This hollow shaft joins a robot joint's motor to its gear at up to 2,000 rpm and about 3 Nm, while a slow-turning cable tube of 18 mm runs through it. From the front face of the front bearing, rearward positive, it carries a gear hub at −10.5 to 0 mm, whose flat ends at −1, bearings of 25 mm bore at 0 to 7 and 47 to 54, a magnet rotor of 29 mm bore at 13 to 41, a brake disc's hub at 58 to 63.5, and an encoder ring that stops on its end at 78; the three hubs have 25 mm bores with a flat 11.9 mm from the axis. The brake disc must be free to slide, and 400 shafts are needed a year.

The torque is small: as a 25/20 mm tube the shaft sees under 2 MPa. Accuracy and room for the cable tube decide the shape.

It is turned from C45 and ground, 88.5 mm long, with a 20 mm bore that leaves 1 mm round the tube. The bearing seats are ground to 25.01 mm for a light press.

Between the bearings the body is 28.96 mm, leaving 0.04 mm for bonding the rotor. Its ends are the shoulders for both bearings. A 32 mm collar, 2 mm wide, stops the rotor in line with the stator.

Both ends are 24.96 mm, so the hubs slide on and the brake disc floats. Each has a milled and ground flat 11.85 mm from the axis, 0.05 mm under the hubs' flats. The flats carry the torque without keyways, which the 2.5 mm wall couldn't take; 1.85 mm remains beneath them.

CAD program (build123d, mm):

```python
"""Large rotor shaft. The front face of the front bearing, from which the brief measures, lies at z = -35.5; rearward is -z."""

import math
from dataclasses import dataclass
from functools import cache
from build123d import *

BOND = 0.04  # play of a bonded seat
JOURNAL = 0.01
LEAD_IN = 0.5
FLANGE = 3  # of bearing plate and motor case
LIP = 1.5  # behind a bearing
WAVE_SPRING = 1
BOARD = 1.6
ENCODER_ROOM = 7  # between brake and board
BOARD_POST = 4.2
BRIDGE_H = 12
SHAFT_FLAT = 0.6  # in a hub
HUB_PLAY, FLAT_PLAY = 0.04, 0.05  # they are ground off a rotor shaft's ends and off its flats
SHAFT_SEAL = (6, 3)  # wider than the cable tube, thick
RATIO, EFFICIENCY = 100, 0.75
TRUNK = 4.5


@dataclass(frozen=True)
class Drive:
    """One size of cartridge. Its z is the joint's axis, with 0 at the gear's face and the output toward +z."""

    name: str
    size: int  # of the strain-wave gear
    gear_d: float
    gear_l: float
    race_l: float  # crossed roller bearing
    flex_d: float
    cam_l: float  # wave generator
    bolts: tuple  # gear to housing: circle, count, thread, length, recess of the heads
    seat_l: float  # the housing's tapped flange
    output_d: float
    pilot_d: float
    output_bolts: tuple  # circle, count, thread
    dowel: float
    bearing: tuple  # number, bore, outside, width, rim of the inner ring, bore of the outer ring
    shaft_bore: float
    rotor: tuple  # bore, outside, length
    stator: tuple  # outside, length
    case_d: float
    skirt_bore: float
    brake: tuple  # outside, length, screw circle, screw length
    post_circle: float
    screw: float  # of brake, board and cap
    tube: tuple  # outside, bore
    tube_bearing: tuple
    motor: tuple  # watts, continuous N m
    gear_limits: tuple  # N m: for the average torque, for repeated peaks
    holding: float  # N m of the brake
    bus: float  # diameter of the cable in its tube
    socket_circle: float  # on the board

    @property
    def rated(self):
        """What motor and gear keep up at the joint."""
        return min(int(self.motor[1] * RATIO * EFFICIENCY), self.gear_limits[0])

    @property
    def relief(self):
        """Width of the two slots across the skirt."""
        return round(self.post_circle / math.sqrt(2) - 2 * BOARD_POST)

    @property
    def seat(self):
        return -self.gear_l - 2 * FLANGE

    @property
    def front_bearing(self):
        return -self.gear_l - LIP - self.bearing[3]

    @property
    def stator_end(self):
        return self.front_bearing - 1 - self.stator[1]

    @property
    def rear_bearing(self):
        return self.stator_end - 1 - self.bearing[3]

    @property
    def brake_face(self):
        return self.rear_bearing - WAVE_SPRING - LIP

    @property
    def brake_end(self):
        return self.brake_face - self.brake[1]

    @property
    def board_face(self):
        return self.brake_end - ENCODER_ROOM

    @property
    def board_top(self):
        return self.board_face - BOARD

    @property
    def tube_end(self):
        return self.board_top - BRIDGE_H

    @property
    def bush_d(self):
        return self.tube[1] + 2

    @property
    def bend(self):
        """The radius that the saddle gives the bus."""
        return math.ceil(3 * self.bus)


LARGE = Drive("Large", 32, 112, 34, 17, 80, 11, (102, 8, 4, 45, 4.5), 12, 80, 36, (60, 8, 6), 5, (6805, 25, 37, 7, 28.8, 33.2), 20, (29, 53, 28), (85, 38), 93, 78, (72, 16, 62, 20), 86, 3, (18, 14), (6803, 17, 26, 5, 19.9, 23.1), (400, 1.9), (151, 233), 2, TRUNK, 80)
READ_HEAD = (5, 9, 4)
TRACK = 3
RING_LIP = 1
TRACK_AT = (READ_HEAD[2] - TRACK) / 2  # from the board


def rod(d, z0, z1, at=Plane.XY):
    return Solid.make_cylinder(d / 2, abs(z1 - z0), at.offset(min(z0, z1)))


def disc(d, z0, z1, mode=Mode.ADD):
    add(rod(d, z0, z1), mode=mode)


def slab(x, y, z):
    """A block between the limits in x, y and z."""
    return Solid.make_box(*(abs(b - a) for a, b in (x, y, z)), Plane((min(x), min(y), min(z))))


def lead_in(part, *rims, size=LEAD_IN):
    """Chamfers the round edges of these (diameter, z)."""
    edges = part.edges().filter_by(GeomType.CIRCLE)
    chamfer([e for e in edges for d, z in rims if abs(2 * e.radius - d) < 0.01 and (e.arc_center - Vector(0, 0, z)).length < 0.01], size)


def cam_front(s):
    return 1 + s.cam_l - s.gear_l


def shaft_front(s):
    return cam_front(s) - SHAFT_SEAL[1]


def rotor_end(s):
    return s.stator_end + (s.stator[1] - s.rotor[2]) / 2


def shaft_flats(s):
    return [(shaft_front(s), -s.gear_l - LIP + 1), (s.brake_face - 1, s.board_face + TRACK_AT + RING_LIP)]


def journals(s):
    return [(z, z + s.bearing[3]) for z in (s.front_bearing, s.rear_bearing)]


@cache
def make_rotor_shaft(s):
    d, (front, _), (_, end) = s.bearing[1], *shaft_flats(s)
    with BuildPart() as part:
        disc(d - HUB_PLAY, front, end)
        for z in journals(s):
            disc(d + JOURNAL, *z)
        disc(s.rotor[0] - BOND, s.front_bearing, s.stator_end - 1)
        disc(s.rotor[0] + 3, rotor_end(s), rotor_end(s) - 2)
        disc(s.shaft_bore, front, end, Mode.SUBTRACT)
        lead_in(part, (d - HUB_PLAY, front), (d - HUB_PLAY, end), (s.rotor[0] - BOND, s.front_bearing), size=0.3)
        add([slab((d / 2 - SHAFT_FLAT - FLAT_PLAY, d), (-d, d), z) for z in shaft_flats(s)], mode=Mode.SUBTRACT)
    return part.part


result = make_rotor_shaft(LARGE)
```
